- Underside of the left panel of a drone's V-tail. The panel comes off for transport and gets knocked.
- Datum: the leading edge at the panel's root; distances run outward and aft.
- Shape: 386 mm long, root chord 177, a symmetric section about 11% thick over the skins, with the leading edge curving back into the tip.
- Bonded to an upper skin round its edges, and to ribs at 1.5, 79, 210 and 335 mm. Also bonded inside it: a rear spar 12 mm ahead of the control surface, a glass tape that laps both skins at the leading edge, and a frame round the servo's opening, to which the lid is screwed.
- Control surface: an opening in the trailing edge from 50 to 331 mm out, 54 deep at its inner end and 43 at its outer.
- Servo lid, 43 x 50 mm, flush in this skin. Its middle is about 128 out and 81 aft, and it is turned 7° to lie along the hinge.
- Air load: 25 N on the panel.
- Rain, and sun to 60 °C. 200 a year.

With 25 N on the panel the load is light, and handling decides. Polycarbonate dents where a brittle skin would crack, and vacuum forming gives the curved tip and nose in one step.

The wall is 0.8 mm. The widest bay between ribs is 131 mm, short enough to do without a foam lining, which would be slow to fit in a panel less than 20 mm thick.

Both openings are routed after forming. The one for the control surface has 1.6 mm corners, from a 3 mm cutter. The servo's is 44 x 51 mm, which leaves 0.5 mm round the lid, with 3.5 mm corners so that no crack starts there. It lies between the ribs at 79 and 210 mm, so neither is cut, and the servo can be changed from below without opening the panel. The edge stops 0.08 mm short of the parting plane, to leave room for glue against the upper skin.

CAD program (CadQuery, mm):

```python
"""Left tail lower skin. x runs outward from the apex of the V, and the panel's root lies at x = 50; y runs aft from the leading edge at the root; z = 0 is the parting plane, and this skin lies below it."""

from math import asin, atan2, cos, degrees, hypot, pi, sqrt, tanh
import cadquery as cq

TAIL_WALL = 0.8
BOND = 0.12  # glue line
SEAM = 0.08  # each half shell ends this far from its parting plane
ROUTER_R = 1.6  # left by a 3 mm cutter
TAIL_ROOT, TAIL_TIP = 50, 436
TAIL_EDGE = [(TAIL_ROOT, 0), (160, 25), (262, 48), (350, 68), (398, 81), (420, 94), (431, 115), (TAIL_TIP, 160)]
TAIL_TRAIL = (177, 211)
TAIL_SECTION = [(0, 0), (0.005, 0.010), (0.02, 0.022), (0.05, 0.033), (0.1, 0.043), (0.2, 0.0485), (0.3, 0.049), (0.4, 0.049),
                (0.5, 0.0485), (0.6, 0.044), (0.7, 0.033), (0.8, 0.022), (0.9, 0.011), (1, 0)]
RUDDER = ((100, 54), (381, 43))  # span station and chord at each end
RUDDER_SERVO = (86, 63)  # along the hinge to the rod, and ahead of the hinge to the servo's shaft
SERVO_LUGS = [(-12, -10.5), (-12, 24.5)]
SERVO_LID = ((-36, 7), (-18, 32))
SERVO_LEDGE = 4


def curve(xs, ys):
    """The natural cubic spline through the points, as a function."""
    h = [b - a for a, b in zip(xs, xs[1:])]
    rate = [(b - a) / d for a, b, d in zip(ys, ys[1:], h)]
    lean, load = [0], [0]
    for i in range(1, len(h)):
        pivot = 2 * (h[i - 1] + h[i]) - h[i - 1] * lean[-1]
        load.append((6 * (rate[i] - rate[i - 1]) - h[i - 1] * load[-1]) / pivot)
        lean.append(h[i] / pivot)
    bend = [0]
    for a, b in zip(lean[::-1], load[::-1]):
        bend = [b - a * bend[0], *bend]

    def at(x):
        i = sum(knot <= x for knot in xs[1:-1])
        t = x - xs[i]
        return ys[i] + t * (rate[i] - h[i] * (2 * bend[i] + bend[i + 1]) / 6) + t * t * bend[i] / 2 + t ** 3 * (bend[i + 1] - bend[i]) / (6 * h[i])
    return at


def steps(start, end, count):
    return [start + (end - start) * k / count for k in range(count + 1)]


def spot(place, *point):
    return cq.Vector(*(place * cq.Location(cq.Vector(*point))).toTuple()[0])


def way(place, *direction):
    return spot(place, *direction) - spot(place, 0, 0, 0)


def mean(span):
    return (span[0] + span[1]) / 2


def extent(span):
    return abs(span[1] - span[0])


def sweep(x):
    return asin(min((x - TAIL_ROOT) / (TAIL_TIP - TAIL_ROOT), 1) * 0.999)


edge = curve([sweep(x) for x, _ in TAIL_EDGE], [y for _, y in TAIL_EDGE])
height = curve([sqrt(u) for u, _ in TAIL_SECTION], [h for _, h in TAIL_SECTION])


def le(x):
    return edge(sweep(x))


def te(x):
    return TAIL_TRAIL[0] + (TAIL_TRAIL[1] - TAIL_TRAIL[0]) * (x - TAIL_ROOT) / (TAIL_TIP - TAIL_ROOT)


def point(x, u, side, outer):
    """The point at share u of the chord on the outside or the inside of a skin; side 1 is the upper skin and -1 the lower."""
    rake = le(x) - le(x - 1)
    slant = hypot(1, rake) - rake * (x - TAIL_ROOT) / (TAIL_TIP - TAIL_ROOT)
    front, back = (le(x), te(x)) if outer else (le(x) + 0.8 * TAIL_WALL * slant, te(x) - TAIL_WALL)  # the sheet thins round the nose
    thin = 0.15 + 0.85 * tanh((sweep(TAIL_TIP) - sweep(x)) * sqrt((TAIL_TIP - TAIL_ROOT) / 12))  # the tip rounds off
    nose = tanh(sqrt(u) / 0.12)
    skin = (TAIL_WALL + 0.1) * nose ** 2 if outer else 0.4 * nose - 0.3
    return cq.Vector(x, front + u * (back - front), side * (SEAM + (te(x) - le(x)) * thin * height(sqrt(u)) + skin))


def inside(x, y, side):
    front, back = (point(x, u, side, False).y for u in (0, 1))
    return point(x, min(max((y - front) / (back - front), 0), 1), side, False).z


def loft(side, outer):
    """A skin's outer body, or the room inside it, which runs on past the root and the parting."""
    wires = []
    for share in steps(1, 0, 24):
        out = cos(pi / 2 * (0.03 + share * (0.42 + 0.55 * share))) / cos(pi / 2 * 0.03)  # closer together toward the tip
        station = TAIL_ROOT + (TAIL_TIP - TAIL_ROOT) * out - (0 if outer else 4 * (1 - out))
        x = station - (0 if outer else 0.6 * TAIL_WALL * out)
        points = [cq.Vector(x, p.y, p.z) for p in (point(station, 1 - cos(a), side, outer) for a in steps(0, pi / 2, 16))]
        if outer:
            foot = [cq.Vector(x, points[-1].y, points[0].z)]
        else:
            foot = [cq.Vector(x, points[k].y + lean, -3 * side) for k, lean in ((-1, 0.4), (0, -0.4))]
        corners = [points[-1], *foot, points[0]]
        wires.append(cq.Wire.assembleEdges([
            cq.Edge.makeSpline(points, parameters=list(range(len(points)))),
            *(cq.Edge.makeLine(a, b) for a, b in zip(corners, corners[1:])),
        ]))
    return cq.Solid.makeLoft(wires)


def hinge_place():
    """The rudder's hinge: x along the hinge, z square to the upper skin."""
    ends = [cq.Vector(x, te(x) - chord, inside(x, te(x) - chord, 1) - BOND) for x, chord in RUDDER]
    middle = (ends[0] + ends[1]) * 0.5
    aft = cq.Vector(0, 30, inside(middle.x, middle.y + 30, 1) - inside(middle.x, middle.y, 1))
    span = ends[1] - ends[0]
    return cq.Location(cq.Plane(origin=ends[0], xDir=span, normal=span.cross(aft)))


def skin_height(place, x, y):
    """How high the lower skin's inside lies in that frame."""
    z = 0
    for _ in range(3):
        p = spot(place, x, y, z)
        z += inside(p.x, p.y, -1) - p.z
    return z


def servo_seat():
    """The servo's frame lies on the lower skin."""
    hinge = hinge_place()
    along, ahead = RUDDER_SERVO
    tilt = degrees(asin(-way(hinge, 0, 1, 0).z))
    (x0, x1), (y0, y1) = SERVO_LID
    xs, ys = (x0 - SERVO_LEDGE, x1 + SERVO_LEDGE), (y0 - SERVO_LEDGE, y1 + SERVO_LEDGE)
    level = hinge * cq.Location((along, 0, 0), (1, 0, 0), tilt) * cq.Location((0, -ahead, 0))
    front, back = (skin_height(level, mean(xs), y) for y in ys)
    level = level * cq.Location((0, 0, front), (1, 0, 0), degrees(atan2(back - front, extent(ys))))
    inner, outer = (mean([skin_height(level, x, y) for y in ys]) for x in xs)
    lug = SERVO_LUGS[0][0]
    roll = cq.Location((lug, 0, 0), (0, 1, 0), degrees(atan2(inner - outer, extent(xs)))) * cq.Location((-lug, 0, 0))
    rise = max(skin_height(level * roll, x, y) for x in xs for y in ys)
    return level * cq.Location((0, 0, rise)) * roll


def surface_cut():
    """What is routed out of both skins for the control surface."""
    corners = [(x, te(x) - chord - 0.3) for x, chord in RUDDER] + [(x, te(x) + 8) for x, _ in RUDDER[::-1]]
    return cq.Workplane("XY").polyline(corners).close().extrude(60, both=True).edges("|Z").fillet(ROUTER_R)


def lid_opening(grow=0.5):
    """The servo's opening."""
    xs, ys = SERVO_LID
    seat = servo_seat()
    middle, span = spot(seat, mean(xs), mean(ys), 0), way(seat, 1, 0, 0)
    return (
        cq.Workplane("XY")
        .box(extent(xs) + 2 * grow, extent(ys) + 2 * grow, 120)
        .edges("|Z").fillet(3.5)
        .rotate((0, 0, 0), (0, 0, 1), degrees(atan2(span.y, span.x)))
        .translate((middle.x, middle.y, 0))
    )


result = (
    cq.Workplane(obj=loft(-1, True))
    .cut(cq.Workplane(obj=loft(-1, False)))
    .cut(surface_cut())
    .cut(lid_opening())
)
```
